A hand pipette of about 100 g needs a soft pad where the fingers close round its ASA handle. Measured from the handle's foot and barrel axis, the pad lies on a sunk cylindrical bed of radius 11.3 mm, from 42 to 102 mm up. The recess's side edges run 5 mm in front of the axis and curve forward to meet at the front at both ends; the handle around it has a radius of 12.25 mm, and the wall behind the bed is as thin as 1.2 mm. The pad may reach 20 mm in front of the axis and 15 mm to each side, must stay put in a wet glove, and is wiped with 70% ethanol; 20,000 are needed a year.

The pad must be soft and must never peel, so I mould it in TPE straight onto the handle as a second shot. The wall behind it is only 1.2 mm in places, so the handle stands on a mandrel that backs it against the moulding pressure.

The front swells from 12.5 mm off the axis at the ends to 16.6 mm at mid-height, which fills the curl of the fingers. That makes the pad 5.3 mm thick in the middle and 1.2 mm at its ends. Along the sides it finishes nearly flush with the handle, against a step about 1 mm deep. A feather edge there would lift and would not fill cleanly.

Four ribs cross the front, 12.4 mm apart. They have a 1.5 mm radius but stand only 0.45 mm proud at the front, and up to 0.7 mm part-way round on the middle two, enough for a wet glove to feel without making grooves that are hard to wipe. Each ends in a ball, so no sharp end meets the fingers.

The part in CadQuery (millimetres):

```python
"""Grip."""

from math import asin, cos, sin, sqrt
import cadquery as cq

BARREL_R = 12.25
GRIP_Z, GRIP_L, GRIP_EDGE, GRIP_ROUND, GRIP_BULGE, GRIP_HALF = 72, 60, -5, 14, 4.1, 11.8
RIB_PITCH, RIB_R, RIB_H, RIB_ENDS = 12.4, 1.5, 0.45, (-11.6, -9.6, -9.6, -11.6)
BED_R = 11.3


def grip_patch():
    """The grip's outline, seen from the side, right across the handle."""
    low, high, front = GRIP_Z - GRIP_L / 2, GRIP_Z + GRIP_L / 2, -BARREL_R - 0.3
    # corner arcs, tangent to the straight back edge
    width = GRIP_EDGE - front
    radius = (width**2 + GRIP_ROUND**2) / (2 * width)
    half_angle = asin(GRIP_ROUND / radius) / 2
    mid_x = GRIP_EDGE - radius * (1 - cos(half_angle))
    mid_z = radius * sin(half_angle)
    bed = cq.Workplane("XY").circle(BED_R).extrude(high + 1)
    return (
        cq.Workplane("XZ")
        .moveTo(front, high)
        .lineTo(-20, high)
        .lineTo(-20, low)
        .lineTo(front, low)
        .threePointArc((mid_x, low + GRIP_ROUND - mid_z), (GRIP_EDGE, low + GRIP_ROUND))
        .lineTo(GRIP_EDGE, high - GRIP_ROUND)
        .threePointArc((mid_x, high - GRIP_ROUND + mid_z), (front, high))
        .close()
        .extrude(15, both=True)
        .cut(bed)
    )


def grip_reach(z):
    """How far the grip stands in front of the axis."""
    return BARREL_R + 0.25 + GRIP_BULGE * (1 - ((z - GRIP_Z) / (GRIP_L / 2)) ** 2)


def make_grip():
    sections = []
    for step in (-0.51, -0.25, 0, 0.25, 0.51):
        z = GRIP_Z + step * GRIP_L
        section = cq.Workplane("XY", origin=(0, 0, z)).ellipse(grip_reach(z), GRIP_HALF)
        sections.append(section.val())
    grip = cq.Workplane(obj=cq.Solid.makeLoft(sections))
    for k, x in enumerate(RIB_ENDS):
        z = GRIP_Z + (k - 1.5) * RIB_PITCH
        reach, half = grip_reach(z) + RIB_H - RIB_R, GRIP_HALF + RIB_H - RIB_R
        y = half * sqrt(1 - (x / reach) ** 2)
        level = cq.Workplane("XY", origin=(0, 0, z))
        path = level.moveTo(x, -y).threePointArc((-reach, 0), (x, y))
        start = cq.Plane(origin=(x, -y, z), xDir=(0, 0, 1), normal=path.val().tangentAt(0))
        rib = cq.Workplane(start).circle(RIB_R).sweep(path)
        ends = (
            cq.Workplane("XY", origin=(0, 0, z))
            .pushPoints([(x, -y), (x, y)])
            .sphere(RIB_R)
        )
        grip = grip.union(rib).union(ends)
    return grip.intersect(grip_patch())


result = make_grip()
```
